Nine signal contacts have to pass through the side of a motor's encoder cover and meet a cable plug. Sizes are from the centre of the cover's window, on its flat outer face. The window is 6.5 mm square. Two M2 threaded inserts, 3 mm outside, stand 0.6 mm proud of the face at (5.6, 3.8) and (-5.6, -3.8). A blind pocket of 2 x 6.6 mm, 3.6 mm deep, lies in the face with its centre at (-5.3, 3.3). A rubber frame, 16.4 x 14.8 mm inside, 1.8 mm wide and 1.4 mm thick, seals the joint and should be squeezed by about a fifth. The plug has nine ways in three rows at 2 mm pitch, enters a socket of 15.8 x 12 mm, 5 mm deep, and must go in only one way round; its two M2 screws lie at (5.6, -3.8) and (-5.6, 3.8). Wires are soldered to the contacts from inside. Up to 100 °C, coolant spray, 100,000 a year.

The contacts must be held and sealed in one go, so the receptacle is moulded round them, in glass-filled PBT that keeps its shape when warm and when the wires are soldered.

A land 1.1 mm high rests on the cover and stops the squeeze: the 1.4 mm seal ends at 1.1 mm, a fifth less. Round it a flange of 20.6 x 19 mm, 1 mm thick, covers the seal. A 6.2 mm square nose reaches into the window round the contacts' tails.

The fixing holes are counterbored 0.6 mm deep to 3.2 mm across, so they drop over the proud inserts and place the part without dowels. By themselves they would also let it on half a turn round, with the rib on the wrong side and the contacts in reverse order. A peg under the land, 1.6 mm across and 3 mm long, at (-5.3, 3.3), prevents that: it enters the cover's pocket one way round, with 0.2 mm to spare on each side, and meets the solid face the other way. On a 1 mm peg the M2 x 4 fixing screws would still reach 1.5 mm into their inserts, and could pull the part down askew; on 3 mm they end 0.5 mm short of them while the part is held level. The plug's own screws use the other diagonal, in two moulded-in inserts with 4.8 mm bosses round them.

The fixing holes open into the socket, inside the rubber frame, and leave 0.2 mm round each screw. Coolant that gets into the socket could run past bare screws and under the land to the window, so both screw heads are bedded in a coolant-proof sealant. Each 4 mm head covers 0.8 mm of floor round its hole for it, and a screw that is taken out needs fresh sealant.

A shroud with a 1.4 mm wall and 5 mm height guards the contacts, whose tips end 1.1 mm below its rim. A rib on one long side keys the plug, and a chamfer at the mouth guides it in.

The part in build123d (millimetres):

```python
"""Encoder receptacle."""

from build123d import *

UP = (Align.CENTER, Align.CENTER, Align.MIN)
DOWN = (Align.CENTER, Align.CENTER, Align.MAX)
LEAD_IN = 0.3
INSERT = (2, 3, 3)
CLEAR_M2 = 2.2
SHROUD_WALL = 1.4
SHROUD_R = 1.6
SHROUD_DRAFT = 0.6
KEY_W, KEY_OUT, MOUTH_CHAMFER = 1.4, 0.8, 0.5  # the rib that keys the plug, and the lead-in that guides it
WINDOW_R = 1.5
INSERT_PROUD = 0.6
LAND, RECEPTACLE_FLANGE, ENCODER_SHROUD = (16, 14.4, 1.1), (20.6, 19, 1), (18.6, 14.8, 5)
RECEPTACLE_FLOOR = LAND[2] + RECEPTACLE_FLANGE[2]
NOSE_W, NOSE_L = 6.2, 1.2
FIXING, BOSS_D, BOSS_H = (5.6, 3.8), 4.8, 2.4  # its own screws lie on one diagonal, and the plug's on the other
RECEPTACLE_SCREWS_AT = [(s * FIXING[0], s * FIXING[1]) for s in (1, -1)]
PLUG_INSERTS_AT = [(x, -y) for x, y in RECEPTACLE_SCREWS_AT]
PEG_D, PEG_L, PEG_AT = 1.6, 3, (-5.3, 3.3)  # enters the cover's pocket, so that the part fits one way round
CONTACT_T, CONTACT_W, CONTACT_PITCH, CONTACT_TAIL, CONTACT_TIP, BARB_W, BARB_L = 0.4, 0.6, 2, 2.6, 6, 1.1, 1
POINT_W, POINT_L = 0.2, 0.6
CONTACTS_AT = [(i * CONTACT_PITCH, j * CONTACT_PITCH) for j in (1, 0, -1) for i in (-1, 0, 1)]
CAP_WALL = 0.9


def shroud(length, width, height):
    """The wall round a receptacle's contacts, with the rib that keys the plug."""
    with BuildPart() as wall:
        with BuildSketch():
            RectangleRounded(length, width, SHROUD_R)
        extrude(amount=height, taper=SHROUD_DRAFT)
        chamfer(wall.edges().group_by(Axis.Z)[-1], LEAD_IN)
        with BuildSketch(Plane.XY.offset(height)):
            RectangleRounded(length - 2 * SHROUD_WALL, width - 2 * SHROUD_WALL, SHROUD_R - 1)
            with Locations((0, width / 2 - SHROUD_WALL)):
                Rectangle(KEY_W, 2 * KEY_OUT, mode=Mode.SUBTRACT)
        extrude(amount=-height, taper=SHROUD_DRAFT, mode=Mode.SUBTRACT)
        chamfer(wall.faces().sort_by(Axis.Z)[-1].inner_wires()[0].edges(), MOUTH_CHAMFER)
    return wall.part


def insert_pins(*places):
    """A mould's pins, which carry threaded inserts and keep the melt out of them."""
    with BuildPart() as pins:
        with Locations(*places):
            Cylinder(INSERT[0] / 2, INSERT[2], align=DOWN)
    return pins.part


CONTACT_OUTLINE = [(CONTACT_W / 2, -CONTACT_TAIL), (CONTACT_W / 2, 0), (BARB_W / 2, 0), (BARB_W / 2, BARB_L), (CONTACT_W / 2, BARB_L),
                   (CONTACT_W / 2, CONTACT_TIP - POINT_L), (POINT_W / 2, CONTACT_TIP)]
PLUG_INSERT_PLACES = [Pos(x, y, RECEPTACLE_FLOOR + BOSS_H) for x, y in PLUG_INSERTS_AT]


def make_encoder_contact():
    with BuildPart() as contact:
        with BuildSketch(Plane.XZ):
            Polygon(*CONTACT_OUTLINE, *[(-x, z) for x, z in CONTACT_OUTLINE[::-1]], align=None)
        extrude(amount=CONTACT_T / 2, both=True)
    return contact.part


def receptacle_inserts():
    with BuildPart() as inserts:
        with Locations(*CONTACTS_AT):
            add(make_encoder_contact())
        with Locations(*PLUG_INSERT_PLACES):
            add(make_insert())
    return inserts.part


def make_insert():
    with BuildPart() as bush:
        Cylinder(INSERT[1] / 2, INSERT[2], align=DOWN)
        Cylinder(INSERT[0] / 2, INSERT[2], align=DOWN, mode=Mode.SUBTRACT)
    return bush.part


with BuildPart() as receptacle:
    for (length, width, height), z, r in (((NOSE_W, NOSE_W, NOSE_L), -NOSE_L, WINDOW_R), (LAND, 0, 0.8), (RECEPTACLE_FLANGE, LAND[2], SHROUD_R + CAP_WALL)):
        with BuildSketch(Plane.XY.offset(z)):
            RectangleRounded(length, width, r)
        extrude(amount=height)
    chamfer(receptacle.edges().group_by(Axis.Z)[0], LEAD_IN)
    with Locations(PEG_AT):
        Cylinder(PEG_D / 2, PEG_L, align=DOWN)
    with Locations((0, 0, RECEPTACLE_FLOOR)):
        add(shroud(*ENCODER_SHROUD))
        with Locations(*PLUG_INSERTS_AT):
            Cylinder(BOSS_D / 2, BOSS_H, align=UP)
    with Locations(*RECEPTACLE_SCREWS_AT):
        Cylinder(CLEAR_M2 / 2 + 0.1, RECEPTACLE_FLOOR, align=UP, mode=Mode.SUBTRACT)  # opens into the socket: the screw's head is bedded in sealant
        Cylinder(INSERT[1] / 2 + 0.1, INSERT_PROUD, align=UP, mode=Mode.SUBTRACT)
    add([receptacle_inserts(), insert_pins(*PLUG_INSERT_PLACES)], mode=Mode.SUBTRACT)

result = receptacle.part
```
